Each wheel of a hand truck is kept on its fixed 20 mm axle by this part. The axle's end has an M8 thread and stops 0.2 mm inside the outer face of the wheel's ball bearing. The bearing's inner ring reaches from 20 to about 28.6 mm in diameter; beyond it everything turns with the wheel. The tyre's side stands 17 mm further out than the bearing's face, and nothing should project past it or catch on door frames. Allow 900 N of side thrust from the wheel. Salt and water reach the place. With two on a truck, 2,000 are needed a year.

A thick countersunk washer does this. It may press only on the bearing's inner ring, so I make it 28 mm across: wide enough to cover most of the ring and still clear of the part that turns.

The screw's head should lie flush, so nothing catches. An M8 countersink 17.9 mm wide over a 9 mm hole is 4.5 mm deep, and that sets the thickness at 5 mm. The cap stays 12 mm inside the tyre's side.

The ring's corner at the bore is rounded by about 1 mm. From there to the cap's 0.5 mm edge chamfer, 22 to 27 mm in diameter, the cap meets the ring over about 192 mm². A 900 N thrust is 4.7 MPa there, so aluminium is ample. It is turned from 6061 bar and anodised. The axle stops short of the bearing's face, so tightening the screw clamps the ring.

CAD program (CadQuery, mm):

```python
"""Hub cap."""

import cadquery as cq

LEAD = 0.5  # chamfer of the cap's outer edges
CLEAR = {3: 3.4, 4: 4.5, 5: 5.5, 6: 6.6, 8: 9}  # ISO 273 clearance holes
SUNK = 2.24  # ISO 10642 head, in diameters
HUB_CAP_D, HUB_CAP_T = 28, 5

d = HUB_CAP_D
thickness = HUB_CAP_T
screw = 8

cap = (
    cq.Workplane("XY")
    .circle(d / 2)
    .extrude(thickness)
    .edges("%CIRCLE")
    .chamfer(LEAD)
    .faces(">Z")
    .workplane(origin=(0, 0, thickness))
    .cskHole(CLEAR[screw], SUNK * screw, 90)
)

result = cap
```
